An idle shaft in a toy excavator's slew gearbox needs a double gear that reduces 2.6:1 on one side and 3:1 on the other. Heights are from the lower end of its room's working zone, z = 0.

- Axis: fixed 2 mm steel pin, between boss faces, 4.2 mm across, at z -0.2 and 10.7.
- Input: 10-tooth pinion, module 0.5, +0.25 shift, 9 mm away, z 6.3 to 10.5. Under it, z 2.9 to 6.3, is its own wheel of 5.45 mm radius, which must be cleared.
- Output: 30-tooth wheel, module 0.5, -0.25 shift, 10 mm away, z 0.1 to 3.1. It belongs to a slipping clutch and jumps up 0.4 mm; it must stay in mesh. On the same axis the clutch's spring, 5.2 mm across, stands up to z 11.3 and must be cleared.
- Worst load: 46 N mm on that wheel. Speed: up to 235 rpm, both ways, greased.
- 50,000 a year.

The two meshes lie at opposite ends, with a neighbour's wheel reaching in between. It leaves 9 - 5.45 = 3.55 mm of radius. A hub of about 6.3 mm diameter passes it with some 0.35 mm to spare and joins the two gears in one acetal moulding.

The lower pinion has 10 teeth and is 4 mm tall. The clutch's wheel reaches z 3.5 when it jumps, so it never leaves the teeth. At slip the pinion carries 46 / 7.5 = 6.1 N. Its teeth are slim at the root, with a form factor of about 0.17 for a load at the tip, so they see 6.1 / (3 × 0.5 × 0.17) = 24 MPa. Acetal yields at some 65 MPa, so they hold.

The upper wheel has 26 teeth and is 3.2 mm thick, from z 7.3 to 10.5. That keeps it 1 mm above the neighbour's wheel. Its tips reach 6.93 mm from the axis and pass the clutch's spring with 10 - 6.93 - 2.6 = 0.47 mm to spare.

The bore is 2.15 mm for the greased pin. In the mould, two pins meet in the middle of it. The gate's stub hides in a dimple in the top face, beyond the boss on which the gear may rub.

The model, in CadQuery:

```python
"""Middle gear."""

import math
import cadquery as cq

DRAFT = 0.8  # walls and bosses
LEAN = math.tan(math.radians(DRAFT))
LEAD_IN = 0.3
DIMPLE_D = 2
DIMPLE_DEPTH = 0.3
MODULE, PRESSURE, SHIFT, BACKLASH = 0.5, 20, 0.25, 0.05
DEEPER = 0.1  # on the wheels' tips and the pinions' roots, so that a pair stays in contact across its bores' play
PIN_D = 2
RUNNING = 0.15
PIN_BORE = PIN_D + RUNNING


def polar(r, angle):
    return r * math.cos(math.radians(angle)), r * math.sin(math.radians(angle))


SMALL_TEETH = 10
MIDDLE_TEETH = 26
MIDDLE_Z = 81.9
GEARS_TOP = 92.4
MIDDLE_GATE = (4.2, 0)
CLUTCH_FACE = 3


def turned(*profile):
    """A profile of (radius, z) revolved about Z."""
    return cq.Workplane("XZ").polyline(profile).close().revolve(360, (0, 0, 0), (0, 1, 0))


def boss(d, root, tip):
    """A round boss, d across at its tip."""
    return turned((0, root), (d / 2 + LEAN * abs(tip - root), root), (d / 2, tip), (0, tip))


def bore(d, mouth, end, lead=LEAD_IN):
    """A gear's bore, without draft, with a lead-in at its mouth."""
    r = d / 2
    return turned((0, mouth), (r + lead, mouth), (r, mouth + lead), (r, end), (0, end))


def dimple(at, face):
    """The hollow for a gate's stub, down from the face."""
    floor = face - DIMPLE_DEPTH
    return turned((0, face), (DIMPLE_D / 2, face), (DIMPLE_D / 2 - DIMPLE_DEPTH, floor), (0, floor)).translate((*at, 0))


def tooth_angle(r, teeth, shift):
    """Half the angle that an involute tooth takes at radius r, in radians."""
    pressure = math.radians(PRESSURE)
    there = math.acos(min(MODULE * teeth / 2 * math.cos(pressure) / r, 1))
    return (math.pi / 2 + 2 * shift * math.tan(pressure) - BACKLASH / MODULE) / teeth + math.tan(pressure) - pressure - math.tan(there) + there


def gear(teeth, shift, z=0):
    """An involute gear's outline at height z, with a tooth on +X."""
    pitch = MODULE * teeth / 2
    root, tip = pitch + MODULE * (shift - 1.2) - DEEPER * (shift > 0), pitch + MODULE * (shift + 0.9) + DEEPER * (shift < 0)
    base = pitch * math.cos(math.radians(PRESSURE))
    start = base if base > root + 0.2 * MODULE else root
    middle = 0.6 * start + 0.4 * tip

    def point(r, side, tooth):
        return polar(r, 360 * tooth / teeth + side * math.degrees(tooth_angle(r, teeth, shift)))

    outline = cq.Workplane("XY", origin=(0, 0, z)).moveTo(*point(start, -1, 0))
    for k in range(teeth):
        outline = (
            outline.threePointArc(point(middle, -1, k), point(tip, -1, k))
            .lineTo(*point(tip, 1, k))
            .threePointArc(point(middle, 1, k), point(start, 1, k))
        )
        if start > root:
            outline = outline.lineTo(*point(root, 1, k)).lineTo(*point(root, -1, k + 1))
        if k < teeth - 1:
            outline = outline.lineTo(*point(start, -1, k + 1))
    return outline.close()


top = GEARS_TOP - MIDDLE_Z
result = (
    gear(SMALL_TEETH, SHIFT).extrude(CLUTCH_FACE + 1)
    .union(boss(6.3, top - 3.2, CLUTCH_FACE + 1))
    .union(gear(MIDDLE_TEETH, -SHIFT, top - 3.2).extrude(3.2))
    .cut(bore(PIN_BORE, 0, top))
    .cut(dimple(MIDDLE_GATE, top))
)
```
